Design the piece that holds one motor and one rotor's bearings in the arm of a toy quadcopter. The gears need 7.4 mm between axes, and 0.1 mm more is the limit. The larger gear is nylon, 6 mm in pitch radius.

Datum: rotor axis, x outboard, heights from the floor.
- Motor: 7.0 mm can, 20 mm long, axis at x = -7.4, front face at z = 35.3. It goes in from below with its 4.06 mm pinion on.
- Two bushes, 3 mm outside and 2 mm long, with flanges bearing at z = 27 and 36.
- Frame: seats at z = 35.3, with 1.4 mm holes at x = 5.2, y = ±5.3 and a pilot hole for a 1.4 mm screw at x = -16.2. At that height the arm's inner walls stand at y = ±4.7 at x = -15, ±8.5 at x = 0 and ±6.6 at x = 6.
- At x = 9.4 a shell screw passes through a gap between z = 34 and 34.7. Shell ribs press down at z = 36, x = 0, from y = ±7.6 outward.

The motor gives 0.64 mN m and the rotor lifts 0.26 N. The piece gets warm and damp, and must survive 1 m drops. Quantity: 400,000 a year.

The gear centres decide the shape. Motor seat, both bush seats and locating pegs are formed by the same mould half, so no assembly error enters the 7.4 mm. Damp and warmth stretch it by about 1%, or 0.07 mm, but the nylon gear's 6 mm radius grows by 0.06 mm too, so the mesh opens by only some 0.01 mm. Nylon takes the press fits without cracking.

The motor's seat is 6.86 mm for a 7.0 mm can. Nylon swells when damp and warm, and a lighter fit could let go. A slit down the 5 mm sleeve eases the press. It stops 1.5 mm short of the top, where a closed ring keeps the can centred. The 4.86 mm hole above lets the pinion through and leaves a shoulder for the can.

A 9 mm tube holds the bushes at its two ends, as far apart as the given faces allow, and a rib ties it to the sleeve. The plate is 0.7 mm thick. Two 1.2 mm pegs locate it, one screw holds the inner end, and a 4.2 mm wide tongue steps down into the gap to be clamped by the shell screw.

The part in FreeCAD (millimetres):

```python
"""Motor mount, drawn on the rotor's axis. u runs out along the arm from the craft's centre, so x = u - ROTOR_U."""

import math
import FreeCAD as App
import Part
from FreeCAD import Vector

ROTOR_U = 75
SEAM_Z = 36
MODULE, GEAR_TEETH, PINION_TEETH = 0.4, 30, 7
CENTRES = MODULE * (GEAR_TEETH + PINION_TEETH) / 2
PINION_D = 4.06
MOTOR_D = 7
MOTOR_SEAT_D, MOTOR_GRIP, SLEEVE_L, MOUNT_WALL = 6.86, 3, 5, 0.7  # the seat still grips the can when the nylon is damp and warm
SLEEVE_SLOT, SLEEVE_RING = 1.2, 1.5  # the slit ends at a closed ring, which centres the motor
PLATE_Z = SEAM_Z - MOUNT_WALL
PLATE = [(56.9, 1.5), (62, 3.5), (68, 5.8), (72, 7.6), (75.5, 8.15), (79, 7.15), (82.4, 5.2)]  # u, half width
MOUNT_PEG = (80.2, 5.3)
MOUNT_PEG_D = 1.2
MOUNT_PEG_L = 2
MOUNT_SCREW_U, TONGUE_W, TONGUE_END_U = 58.8, 4.2, 86.2  # a screw holds the mount's inner end, and the outer shell screw clamps its tongue
BUSH_SEAT_D = 2.92
TUBE_Z = 27
CLEAR_D = 1.6
SHELL_SCREW_U = (31, 84.4)
SHELL_BOSS_Z = 34


def post(x, y, z0, z1, d, draft):
    """A round boss or core pin, d across at z0, that narrows toward z1."""
    high = abs(z1 - z0)
    base, axis = Vector(x, y, z0), Vector(0, 0, 1 if z1 > z0 else -1)
    if draft:
        return Part.makeCone(d / 2, d / 2 - high * math.tan(math.radians(draft)), high, base, axis)
    return Part.makeCylinder(d / 2, high, base, axis)


def pad(x, y, z0, z1, long, wide, draft):
    """A rib, block or pocket, long by wide at z0, that narrows toward z1."""
    less = abs(z1 - z0) * math.tan(math.radians(draft))
    wires = []
    for z, off in ((z0, 0), (z1, less)):
        a, b = long / 2 - off, wide / 2 - off
        corners = [Vector(x + i * a, y + j * b, z) for i, j in ((-1, -1), (1, -1), (1, 1), (-1, 1))]
        wires.append(Part.makePolygon(corners + corners[:1]))
    return Part.makeLoft(wires, True, True)


def rounded(points, radius):
    """A flat face with every corner rounded."""
    arcs = []
    for i, p in enumerate(points):
        a = (points[i - 1] - p).normalize()
        b = (points[(i + 1) % len(points)] - p).normalize()
        half = a.getAngle(b) / 2
        reach = radius / math.tan(half)
        middle = p + (a + b).normalize() * (radius / math.sin(half) - radius)
        arcs.append((p + a * reach, middle, p + b * reach))
    edges = []
    for i, (start, middle, end) in enumerate(arcs):
        edges.append(Part.Arc(start, middle, end).toShape())
        edges.append(Part.LineSegment(end, arcs[(i + 1) % len(arcs)][0]).toShape())
    return Part.Face(Part.Wire(edges))


def profile(points, x=0, y=0):
    """An upright face from (x, z) points, moved by x and y."""
    corners = [Vector(x + px, y, pz) for px, pz in points]
    return Part.Face(Part.makePolygon(corners + corners[:1]))


sleeve_z = PLATE_Z - SLEEVE_L
outline = [Vector(u - ROTOR_U, -w, PLATE_Z) for u, w in PLATE] + [Vector(u - ROTOR_U, w, PLATE_Z) for u, w in PLATE[::-1]]
plate = rounded(outline, 1.5).extrude(Vector(0, 0, MOUNT_WALL))
parts = [
    post(-CENTRES, 0, sleeve_z, PLATE_Z, MOTOR_SEAT_D + 2 * MOUNT_WALL + 0.1, -0.6),
    post(0, 0, TUBE_Z, PLATE_Z, BUSH_SEAT_D + 2 * MOUNT_WALL, -0.6),
    pad(-2.7, 0, sleeve_z + 0.5, PLATE_Z, 2.4, 2.6, draft=-0.6),
]
for side in (1, -1):
    u, w, tip = MOUNT_PEG[0] - ROTOR_U, side * MOUNT_PEG[1], PLATE_Z - MOUNT_PEG_L
    parts += [post(u, w, PLATE_Z, tip + 0.3, MOUNT_PEG_D, 0), post(u, w, tip + 0.3, tip, MOUNT_PEG_D, 30)]

edge, end, top = PLATE[-1][0] - ROTOR_U, TONGUE_END_U - ROTOR_U, SHELL_BOSS_Z + MOUNT_WALL
tongue = profile([(edge - MOUNT_WALL - 0.3, PLATE_Z), (edge - MOUNT_WALL, SHELL_BOSS_Z), (end, SHELL_BOSS_Z), (end, top), (edge, top), (edge, PLATE_Z)], y=-TONGUE_W / 2)
parts.append(tongue.extrude(Vector(0, TONGUE_W, 0)))

mount = plate
for part in parts:
    mount = mount.fuse(part)
mount = mount.removeSplitter()

for u in (MOUNT_SCREW_U, SHELL_SCREW_U[1]):
    mount = mount.cut(post(u - ROTOR_U, 0, SEAM_Z, SHELL_BOSS_Z, CLEAR_D, 0))

seat, bush, hole = MOTOR_SEAT_D / 2, BUSH_SEAT_D / 2, PINION_D / 2 + 0.4
motor_bore = profile([(0, sleeve_z), (seat + 0.3, sleeve_z), (seat + 0.06, sleeve_z + 0.5), (seat, PLATE_Z - MOTOR_GRIP), (seat, PLATE_Z), (hole, PLATE_Z), (hole, SEAM_Z), (0, SEAM_Z)], x=-CENTRES)
mount = mount.cut(motor_bore.revolve(Vector(-CENTRES, 0, 0), Vector(0, 0, 1), 360))
bush_bore = profile([(0, TUBE_Z), (bush + 0.2, TUBE_Z), (bush, TUBE_Z + 0.3), (bush, SEAM_Z - 0.3), (bush + 0.2, SEAM_Z), (0, SEAM_Z)])
mount = mount.cut(bush_bore.revolve(Vector(0, 0, 0), Vector(0, 0, 1), 360))
mount = mount.cut(pad(-CENTRES - MOTOR_D / 2, 0, sleeve_z, PLATE_Z - SLEEVE_RING, 3, SLEEVE_SLOT + 0.2, draft=0.7))

result = mount.removeSplitter()
Part.show(result)
```
